- Closes the front of an 8 mm air cylinder and guides its piston rod.
- Datum: the shoulder where the 8 mm bore opens to 9 mm; forward is positive.
- The 8 mm bore begins with a lead-in at 30° to its axis, 8.5 mm across at the shoulder and 0.43 mm long.
- A cushion on the rod, 7 mm across, must meet the inner face at -3.4 mm when air has pushed the cover forward.
- A retained ring stops the cover at +3.2 mm.
- An air drilling opens into the bore behind -6 mm and must stay clear.
- The rod is 3.95 mm, ground. Its bought lip seal is 4 x 7 x 2.4 mm and rests its heel on the retained ring.
- Pressure is 0.7 MPa, proof 1.05. Cushion blows may reach about 120 N.
- The joint to the bore must be airtight. Quantity: 6,000 a year.

Rod guide, seal pocket and spigot must share one axis, so I turn them in one chucking from 6061 bar, then anodise for the sliding rod.

A 7.92 mm spigot, 3.6 mm long, enters the bore, and a flange of 8.92 × 3 mm sits in the mouth. Against the stop ring the flange stands 0.2 mm off the shoulder, so the two never fight over its position. A groove with a 6.5 mm root takes a 1 mm O-ring in a 0.75 mm gap, a squeeze of a quarter.

The 7 mm seal pocket is 2.6 mm deep, which gives the 2.4 mm seal 0.2 mm of room and leaves 0.96 mm of wall. Behind it, after the lead-in, 3.7 mm of 4 mm bore guides the rod.

The model, in OpenSCAD:

```openscad
// Rod cover. From its inner face.

$fn = 96;

EDGE = 0.2;  // broken edges
LEAD_IN = 0.3;
BORE_D = 8;
MOUTH_D = 9;
FIT = 0.08;  // off the diameters of spigot and flange, with room for their coat
ROD_D = 4;
COVER_NOSE = 3.6;
COVER_FLANGE = 3;
ORING_BORE = 6.5;
ORING_GROOVE_W = 1.4;
ORING_LAND = 1.1;
ROD_SEAL_D = 7;
ROD_SEAL_ROOM = 2.6;

nose = (BORE_D - FIT) / 2;
flange = (MOUTH_D - FIT) / 2;
end = COVER_NOSE + COVER_FLANGE;
eps = 0.01;

// A hole down from the origin, with a 45 degree countersink at its mouth.
module hole(d, depth, mouth) {
    sink = (mouth - d) / 2;
    translate([0, 0, -depth])
        cylinder(d = d, h = depth + eps);
    translate([0, 0, -sink])
        cylinder(r1 = d / 2, r2 = mouth / 2 + eps, h = sink + eps);
}

// The turned outside, with the O-ring groove round its nose.
module body() {
    rotate_extrude()
        polygon([
            [0, 0],
            [nose - EDGE, 0],
            [nose, EDGE],
            [nose, ORING_LAND],
            [ORING_BORE / 2, ORING_LAND],
            [ORING_BORE / 2, ORING_LAND + ORING_GROOVE_W],
            [nose, ORING_LAND + ORING_GROOVE_W],
            [nose, COVER_NOSE],
            [flange, COVER_NOSE],
            [flange, end - EDGE],
            [flange - EDGE, end],
            [0, end]
        ]);
}

difference() {
    body();
    translate([0, 0, end])
        hole(ROD_SEAL_D, ROD_SEAL_ROOM, ROD_SEAL_D + 2 * LEAD_IN);
    mirror([0, 0, 1])
        hole(ROD_D, end, ROD_D + 2 * LEAD_IN);
}
```
